Coolant must not get past the cover over a motor's encoder. Please design the seal between cover and carrier.

- Carrier rim: 90 mm across four flats, within a 103 mm circle, about 3 mm wide all round.
- Four M3 screws, in blind holes in the carrier, at ±16 mm across and ±41 mm up from the centre. At each, the rim widens inward to a boss of 3.7 mm radius about the screw.
- Beside each screw, on its outer side, the cover has a hard stop 3.4 × 1.8 mm, centred 43.7 mm from the horizontal centre line. The stops set the gap at 1.3 mm.
- The screws are not sealed themselves.

The joint gets warm, and the cover is opened for service. We need 4,000 a year.

The gap is fixed at 1.3 mm and the cover is light, so the seal must close at low force. Closed-cell silicone sponge 2 mm thick is squeezed by 0.7 mm, or 35%. It is cut flat on a steel-rule die.

The outline sits 0.2 mm inside the nominal rim, and the ring is 3.2 mm wide along the flats. At each screw it bows inward to 5.2 mm radius.

A 3.8 mm notch runs from each screw out to the edge. Screw and stop both stand in it, so the sealing line passes inside them and the screws need no seals. On the carrier's boss this leaves 3.7 − 1.9 = 1.8 mm of contact, the narrowest place in the joint.

CAD program (build123d, mm):

```python
"""Cap gasket."""

import math
from build123d import *

CLEAR = {2.5: 2.9, 3: 3.4, 4: 4.5, 5: 5.5}  # ISO 273 clearance holes
GASKET_T = 2
END_FLATS = 90
END_D = 103
WALL = 3
CAP_SCREWS = (32, 82)
CAP_LOBE_R = 5.2


def corners_of(width, height):
    return [(i * width / 2, j * height / 2) for i, j in ((1, 1), (-1, 1), (-1, -1), (1, -1))]


CAP_HOLES = corners_of(*CAP_SCREWS)


def end_outline(z, inset=0.0):
    """The rear end's outline: four flats within a circle."""
    with BuildSketch(Plane.XY.offset(z)) as sketch:
        Circle(END_D / 2 - inset)
        Rectangle(END_FLATS - 2 * inset, END_FLATS - 2 * inset, mode=Mode.INTERSECT)
        fillet(sketch.vertices(), 6 - inset)
    return sketch.sketch


def carrier_room(plane, inset=0.0):
    """The opening inside the carrier's wall, clear of its screw bosses."""
    with BuildSketch(plane) as sketch:
        add(end_outline(0, WALL + 0.4 + inset))
        with Locations([(x, y + math.copysign(CAP_LOBE_R, y)) for x, y in CAP_HOLES]):
            SlotOverall(4 * CAP_LOBE_R + 2 * inset, 2 * (CAP_LOBE_R + inset), rotation=90, mode=Mode.SUBTRACT)
    return sketch.sketch


def cap_gasket_sketch():
    with BuildSketch() as sketch:
        add(end_outline(0, 0.2))
        add(carrier_room(Plane.XY), mode=Mode.SUBTRACT)
        with Locations([(x, y + math.copysign(3, y)) for x, y in CAP_HOLES]):  # the seal runs inside the screws
            SlotCenterToCenter(6, CLEAR[3] + 0.4, rotation=90, mode=Mode.SUBTRACT)
    return sketch.sketch


with BuildPart() as gasket:
    extrude(cap_gasket_sketch(), GASKET_T)

result = gasket.part
```
